- Post at the front of a small quadcopter; a pair holds the floor and the nose roof apart on either side of the pilot's camera.
- The facing surfaces of floor and roof are 24.5 mm apart. The rear supports fix this distance, so the posts must match it.
- An M2.5 x 6 screw comes through each 1.5 mm plate, from below and from above, on the post's axis.
- Toward the centre line, the lens's lock ring passes 3.1 mm from that axis. Outboard, propeller tips pass 5 mm from it.
- The post must be kept from turning while its screws are driven.
- Loads: part of a 5 N landing load, and frontal crashes.
- Outdoor use; 2,000 a year.

Hexagon bar answers the turning question by itself: a thin spanner holds it anywhere along its length. The neighbours allow about 3 mm on the lens side, so I take 4 mm across flats. With a flat facing the lens, that leaves 1.1 mm to the lock ring and 3 mm to the propeller tips.

Posts of this size are sold in whole-millimetre lengths, and 24.5 mm isn't among them. So it is sawn from 6061-T6 bar, and both ends are faced, drilled and tapped on a lathe, which also sets the length.

Each screw reaches 4.5 mm into the post. The thread is 5.5 mm deep in a 7 mm hole, so the screw never bottoms before it clamps. About 10 mm in the middle is left mostly solid. Around the M2.5 thread the wall is 0.75 mm at the flats, the least that I'd accept in aluminium.

The ends are alike, so it can't be fitted upside down. Their corners are chamfered by 0.3 mm, so they don't dig into the plates.

CAD program (CadQuery, mm):

```python
"""Nose standoff."""

from math import cos, radians, tan
import cadquery as cq

NOSE_BAY_H = 24.5
FRAME_HOLE = 2.7
POST_AF, POST_THREAD, POST_CORE = 4, 2.5, 2.05
POST_TAP, POST_DRILL, POST_EDGE = 5.5, 7, 0.3


def drill_point(d):
    return d / 2 / tan(radians(59))


length = NOSE_BAY_H
tapped = True

r, over = POST_AF / 2, POST_AF / 2 + POST_EDGE * 2
if tapped:
    end = [(POST_THREAD / 2, 0), (POST_THREAD / 2, POST_TAP), (POST_CORE / 2, POST_TAP), (POST_CORE / 2, POST_DRILL),
           (0, POST_DRILL + drill_point(POST_CORE))]
else:
    end = [(FRAME_HOLE / 2, 0)]

turned = (
    cq.Workplane("XZ")
    .polyline([*end[::-1], (r, 0), (over, over - r), (over, length - over + r), (r, length),
               *[(x, length - z) for x, z in end]])
    .close()
    .revolve(360, (0, 0, 0), (0, 1, 0))
)

post = (
    cq.Workplane("XY")
    .polygon(6, POST_AF / cos(radians(30)))
    .extrude(length)
    .intersect(turned)
)

result = post
```
